This shaft carries the rotor of a single-bearing alternator, driven by a diesel at 1500 rpm with up to 460 N m. Positions are in mm along the axis from the engine's housing face; the coupling end is negative.

- Coupling hub, bore 70, from -36.6 to 50, and fan, bore 70, from 50 to 114. Each has a parallel key 20 x 12 x 50, centred at 0 and 82.
- Coupling discs, bore 70, and a clamp ring, bore 71, continue from -36.6 to -44.6.
- Pole core, bore 75, 205 to 455, fitted from the coupling end. A copper plate with an 86 bore lies against its far face.
- Exciter armature, bore 75, 530 to 590, fitted from the other end.
- Rectifier hub, bore 65, 616 to 628, turned by a 6 mm pin at 622 and held by a circlip.
- Ball bearing 50 x 27, 670 to 697, held by a circlip.
- All bores are nominal; the rotating parts must not creep.
- 300 a year.

Parts arrive from both ends, so the shaft is thickest in the middle and steps down each way. An 84 mm collar between 455 and 530 stops the pole core on one side and the armature on the other, and passes inside the 86 mm copper plate.

C45 is turned between centres. The seats are then ground: 70.04, 75.04 and 65.04 mm for shrink fits, and 50.01 for the bearing. The lands beside the 75 mm seats are 74 mm, so the cores slide freely until they reach their place. Undercuts 2.5 mm wide at the shoulders give the grinding wheel room to run out.

The pole core needs little grip: 460,000 / (0.12 x π x 75² / 2 x 250) = 1.7 MPa. The coupling and fan have keyways 7.5 mm deep. Even a 62.5 mm round, all that is left beside a keyway, sees under 10 MPa in torsion, so strength doesn't set the diameters.

A blind 6 mm hole from the side takes the drive pin. Grooves of 62 and 47 mm diameter take the circlips.

CAD program (OpenSCAD, mm):

```openscad
// Rotor shaft.

$fn = 180;

RELIEF = 0.5;  // chamfer on the edge of each shoulder
DISC_OFFSET = 39.6;
CORE_ZS = [205, 455];
LEAD_IN = 2;
BEARING = [50, 110, 27];  // 6310
BEARING_Z = 670;
CIRCLIP_Z = BEARING_Z + BEARING[2];
DISC_T = 1.5;
CLAMP_RING_T = 5;
HUB_Z = 2 * DISC_T - DISC_OFFSET;
HUB_BORE = 70;
ROTOR_BORE = 75;
EXCITER_BORE = 75;
SHRINK = 0.04;
KEY = [20, 12, 50];
HUB_KEY_Z = 0;
FAN_KEY_Z = 82;
KEY_DEPTH = 7.5;
BLOWER_Z = 114;
EXCITER_ZS = [530, 590];
RECTIFIER_Z = 616;
RECTIFIER_BORE = 65;
RECTIFIER_T = 12;
DRIVE_PIN_D = 6;
DRIVE_PIN_L = 14;
DRIVE_PIN_IN = 10;
SINK_Z = RECTIFIER_Z + RECTIFIER_T;
CIRCLIP_50 = [47, 2];  // DIN 471 by shaft: groove, thickness
CIRCLIP_65 = [62, 2.5];
GROOVE_PLAY = 0.15;
UNDERCUT = [2.5, 0.3];
CENTRE_HOLE = 8;
SHAFT_ZS = [-DISC_OFFSET - CLAMP_RING_T, CIRCLIP_Z + 7];
COLLAR_D = 84;
SEATS = [  // ground: diameter, from its shoulder, to its free end, diameter of the land beyond
    [HUB_BORE + SHRINK, BLOWER_Z, HUB_Z, HUB_BORE - 0.1],
    [ROTOR_BORE + SHRINK, CORE_ZS[1], CORE_ZS[0], ROTOR_BORE - 1],
    [EXCITER_BORE + SHRINK, EXCITER_ZS[0], EXCITER_ZS[1], EXCITER_BORE - 1],
    [RECTIFIER_BORE + SHRINK, RECTIFIER_Z, SINK_Z, RECTIFIER_BORE - 0.2],
    [BEARING[0] + 0.01, BEARING_Z, CIRCLIP_Z, BEARING[0] - 0.2],  // k5
];
LANDS = [SEATS[1][3], COLLAR_D, COLLAR_D, SEATS[2][3], SEATS[3][3]];  // diameters behind the shoulders
GROOVES = [[CIRCLIP_65, SINK_Z], [CIRCLIP_50, CIRCLIP_Z]];

// Corners [radius, z] of a seat and its shoulder, upwards.
function seat_corners(seat, behind) =
    let (
        diameter = seat[0], shoulder = seat[1], end = seat[2], land = seat[3],
        way = sign(end - shoulder),
        step = [
            [behind / 2, shoulder - way * RELIEF],
            [behind / 2 - RELIEF, shoulder],
            [diameter / 2, shoulder],
            [diameter / 2, end - way * LEAD_IN],
            [land / 2, end]
        ]
    )
    way > 0 ? step : [for (i = [4:-1:0]) step[i]];

// Half section from end to end, without grooves.
module shaft_outline() {
    cone = CENTRE_HOLE / 2 / tan(30);
    first = SEATS[0][3] / 2;
    last = SEATS[4][3] / 2;
    polygon(concat(
        [
            [0, SHAFT_ZS[0] + cone],
            [CENTRE_HOLE / 2, SHAFT_ZS[0]],
            [first - 1, SHAFT_ZS[0]],
            [first, SHAFT_ZS[0] + 1]
        ],
        [for (i = [0:4]) each seat_corners(SEATS[i], LANDS[i])],
        [
            [last, SHAFT_ZS[1] - 1],
            [last - 1, SHAFT_ZS[1]],
            [CENTRE_HOLE / 2, SHAFT_ZS[1]],
            [0, SHAFT_ZS[1] - cone]
        ]
    ));
}

module groove(root, start, width) {
    translate([root / 2, start])
        square([(COLLAR_D - root) / 2, width]);
}

// The undercuts at the shoulders and the circlips' grooves.
module shaft_grooves() {
    for (seat = SEATS)
        groove(round(seat[0]) - 2 * UNDERCUT[1],
               seat[2] > seat[1] ? seat[1] : seat[1] - UNDERCUT[0],
               UNDERCUT[0]);
    for (g = GROOVES)
        groove(g[0][0], g[1], g[0][1] + GROOVE_PLAY);
}

module keyway(z) {
    translate([HUB_BORE / 2 - KEY_DEPTH, 0, z])
        rotate([0, 90, 0])
            linear_extrude(KEY[1])
                hull()
                    for (side = [-1, 1])
                        translate([side * (KEY[2] - KEY[0]) / 2, 0])
                            circle(d = KEY[0]);
}

difference() {
    rotate_extrude()
        difference() {
            shaft_outline();
            shaft_grooves();
        }
    for (z = [HUB_KEY_Z, FAN_KEY_Z])
        keyway(z);
    translate([RECTIFIER_BORE / 2 - DRIVE_PIN_IN - 2, 0, RECTIFIER_Z + RECTIFIER_T / 2])
        rotate([0, 90, 0])
            cylinder(d = DRIVE_PIN_D, h = DRIVE_PIN_L);
}
```
